Axle for a roller at the upper end of a lifting table's scissor arm.

- The roller sits between the arm's two cheeks, each 12 thick, 170 apart, with 50 mm bores. It runs on two 50 mm bore bronze bushes near the cheeks, their middles about 59 from the arm's centre.
- Load: 17.4 kN across the pin.
- Beyond one cheek, 8 from its outer face, stands a guide plate 20 thick, fixed to the table. A beam of the table stands right behind it, flush with its far face. Its 55.5 wide slot must keep the pin captive along 696 of travel, normally without touching.
- Sideways, the arm may lean on that guide with up to 1 kN.
- The pin must not turn in the arm or work its way out. Ten a year.

Bending is mild. Each bush passes 8.7 kN to a cheek 32 away, and on a 50 section that is 23 MPa. Wear under the bronze matters more, so I turn the pin from 42CrMo4, harden the shank by induction and grind it to 49.95.

To fix it, a 12 long seat of 50.08 is pressed into the cheek next to the guide. The seat's first 2 are a taper from 49.95 up to 50.08, since a square edge would stand 0.04 above the bore all round and shave the cheek on its way in. A collar, 76 across and 5 thick, stops against that cheek's outer face. The rest of the shank slides through the other cheek and stands 3 proud of it.

The collar also does a second job. It ends 3 from the guide, so it is the collar that leans on the guide when the arm moves sideways. And if the press fit ever loosened, the pin could back out by only 3 with the arm midway, which leaves 9 of the seat in the cheek, 7 of it at the full 50.08. While the mirrored arm on the table's other side leans on its own guide, the gap here is 6, which still leaves 6 of the seat, 4 of it at the full 50.08. A 50 mm tail, 18 long beyond the collar, goes 15 into the guide's slot and ends 5 from the beam. With the collar against the guide, 2 of that are left. A tail of 20 would end 3 from the beam, no more than the collar has to the guide, and might strike the beam first.

CAD program (build123d, mm):

```python
"""Upper pin."""

from functools import cache
from build123d import *

PIN_PLAY = 0.05
PRESS = 0.08
PRESS_LEAD = 2  # taper that leads the seat into the cheek
OUTER_W = 194
OUTER_T = 12
PIN_D = 50
HEAD_T = 5
PIN_PROUD = 3
ROLLER_COLLAR = 76
GUIDE_T = 20
GUIDE_GAP = 8
BEAM_GAP = 5  # more than the collar has to the guide, so that the tail never strikes the beam


def turned(*profile, mode=Mode.ADD):
    """Adds the body that a half section of (diameter, z) points gives about Z."""
    with BuildSketch(Plane.XZ) as half:
        Polygon(*[(d / 2, z) for d, z in profile], align=None)
    revolve(half.sketch, Axis.Z, mode=mode)


def collar_pin(width, plate, tail):
    """Pressed into the arm's plate up to its collar. The collar takes the side thrust to the guide, which so shuts the pin in."""
    d, seat, face = PIN_D - PIN_PLAY, PIN_D + PRESS, width / 2
    low, high = -face - PIN_PROUD, face + tail
    with BuildPart() as pin:
        turned((0, low), (d - 4, low), (d, low + 2), (d, face - plate), (seat, face - plate + PRESS_LEAD), (seat, face), (ROLLER_COLLAR, face), (ROLLER_COLLAR, face + HEAD_T - 1),
               (ROLLER_COLLAR - 2, face + HEAD_T), (PIN_D, face + HEAD_T), (PIN_D, high - 1), (PIN_D - 2, high), (0, high))
    return pin.part


@cache
def make_upper_pin():
    return collar_pin(OUTER_W, OUTER_T, GUIDE_GAP + GUIDE_T - BEAM_GAP)


result = make_upper_pin()
```
